A vacuum pump's outlet ends in an upright tube, 60.3 mm outside with a 2 mm wall, and this part joins it to the backing line through a JIS B 2290 VG50 face: 120 mm outside, 10 mm thick, four 10 mm holes on 100 mm astride the centre lines, and an O-ring groove 70 to 80 mm across, 3 mm deep, for a 4 mm cord. It must also carry an oil baffle that hangs down the tube from a ring 59 mm across and 2 mm thick; the ring has to lift out upward by hand and stay below the sealing face. The joint to the tube must leave no trapped gap on the vacuum side, where there is silicone oil vapour, and 300 are needed a year.

The standard settles the outside, so the work is in the bore. I turn a ring of 304 plate, then mill the groove and bolt holes and polish the groove along its length, because scratches across a seal leak. The 3 mm depth squeezes the 4 mm cord by 25% when the faces meet.

From below, a seat 60.5 mm across and 3 mm deep takes the tube with 0.1 mm a side. Above it the bore is 56.3 mm, the same as the tube's, so the two meet flush and can be welded from inside.

From above, a recess 60 mm across and 4 mm deep leaves a ledge 1.85 mm wide. The baffle's ring rests there with 0.5 mm of play a side and lies 2 mm under the face. A 0.5 mm chamfer leads it in, and 4.5 mm of flat land remains between chamfer and groove.

The part in CadQuery (millimetres):

```python
"""Foreline flange."""

import cadquery as cq

GAP = 0.1  # a side, where pieces are welded or brazed
EDGE = 0.5  # chamfer of turned edges
SEAT = 3
VG50 = dict(d=120, t=10, pcd=100, holes=4, hole=10, groove=(70, 80, 3))
RISER_D = 60.3
RISER_T = 2
LEDGE_D = 60
LEDGE_DEPTH = 4


def bolt_circle(plane, pcd, count):
    """Holes that straddle the centre lines."""
    return plane.polarArray(pcd / 2, 180 / count, 360, count)


def rims(part, d):
    """The round edges of one diameter, from the bottom up."""
    return (
        part.edges("%CIRCLE")
        .filter(lambda e: abs(e.radius() - d / 2) < 0.01)
        .sort(lambda e: e.Center().z)
    )


def flange(size, tube_d, wall):
    inside, outside, depth = size["groove"]
    body = (
        cq.Workplane("XY")
        .circle(size["d"] / 2)
        .circle(tube_d / 2 - wall)
        .extrude(size["t"])
    )
    body = rims(body, size["d"]).chamfer(EDGE)
    body = body.cut(cq.Workplane("XY").circle(tube_d / 2 + GAP).extrude(SEAT))
    body = (
        body.faces(">Z")
        .workplane()
        .circle(outside / 2)
        .circle(inside / 2)
        .cutBlind(-depth)
    )
    top = body.faces(">Z").workplane()
    return bolt_circle(top, size["pcd"], size["holes"]).hole(size["hole"])


part = flange(VG50, RISER_D, RISER_T)
part = part.faces(">Z").workplane().hole(LEDGE_D, LEDGE_DEPTH)
part = rims(part, LEDGE_D)[-1].chamfer(EDGE)

result = part
```
